Design the cover plate for the wiring gutter at the top of a switchboard cabinet; the same plate, turned round, must serve at the bottom. Sizes count from the edge that borders the breaker opening, and from the cabinet's centre line.

- Rails at both sides offer M5 threads at ±371 mm, 39 and 334 mm from that edge. They reach from the side walls, at ±404.5 mm, in to ±353 mm, and end 352 mm from that edge.
- The breakers' steel front lies 13 mm behind the rails' faces and ends near the opening's edge. No finger may get in between.
- Side covers lap over the first 22 mm of this plate. Their folded edges stand 556 mm apart and end level with the opening's edge.
- The plate goes in through a door frame 763 mm wide, then slides behind the frame's end. The cabinet's end wall is 379 mm from the opening's edge.
- It is removed by screwdriver, inside a gasketed cabinet.
- 4,000 a year.

The plate has to pass the frame, cover the gutter and leave no gap for fingers. It is 2 mm cold-rolled steel, laser cut, folded once and powder coated.

At 762 mm it just passes the 763 mm frame. Its 373 mm height leaves 6 mm to the end wall, too little for a finger.

At the sides, the rails close the 23.5 mm between plate and wall, but they stop 27 mm short of the end wall. So at both outer corners a hole of 23.5 x 27 mm stays open behind the frame, and a finger can reach round into the gutter. A wider plate would not pass the frame, so the rails' designer is asked to run them on by 21 mm at each end. They then end level with the plate, 6 mm from the wall, and no finger gets in. The plate closes the gutter only together with these longer rails. At 1838 mm they no longer pass the 1801 mm high frame upright; they go in aslant and are turned upright behind it, where the cabinet is 1850 mm high.

Along the opening, the edge folds back 10 mm behind the plate. Without that fold, a 13 mm slot would stay open toward the breakers' front; with it, 3 mm remain. The fold also stiffens that long edge.

The fold is 555 mm long, so at each corner it stops 0.5 mm short of the side cover's edge. The full width begins 5 mm further on, clear of the bend and of the ends of those edges.

Four 6.5 mm holes give M5 screws 0.75 mm of play each way, for the tolerances of a welded cabinet. They lie symmetrically, so one plate fits top and bottom.

CAD program (OpenSCAD, mm):

```openscad
// End trim.

$fn = 96;

SHEET = 2;
BEND = 2 * SHEET;  // outside radius
RAIL_Y = 61;
TRIM_SCREW_X = 371;
TRIM_HOLE = 6.5;
END_SCREWS = [585, 880];
TRIM_OPEN_W = 556;
TRIM_OPEN_H = 1092;
END_TRIM_W = 762;
END_TRIM_H = 373;
TRIM_RETURN_Y = 71;

depth = TRIM_RETURN_Y - RAIL_Y;
eps = 0.01;

function arc(centre, r, from, to, steps = 24) =
    [for (i = [0 : steps])
        let (a = from + (to - from) * i / steps)
        centre + r * [cos(a), sin(a)]];

// Section of the folded sheet: the face of the trim and its return.
module folded() {
    centre = [BEND, SHEET - BEND];
    polygon(concat(
        [[END_TRIM_H, SHEET]],
        arc(centre, BEND, 90, 180),
        [[0, -depth], [SHEET, -depth]],
        arc(centre, BEND - SHEET, 180, 90),
        [[END_TRIM_H, 0]]
    ));
}

difference() {
    union() {
        translate([-END_TRIM_W / 2, BEND + 1, 0])
            cube([END_TRIM_W, END_TRIM_H - BEND - 1, SHEET]);
        rotate([90, 0, 90])
            linear_extrude(TRIM_OPEN_W - 1, center = true)
                folded();
    }
    for (x = [-TRIM_SCREW_X, TRIM_SCREW_X], y = END_SCREWS)
        translate([x, y - TRIM_OPEN_H / 2, -eps])
            cylinder(d = TRIM_HOLE, h = SHEET + 2 * eps);
}
```
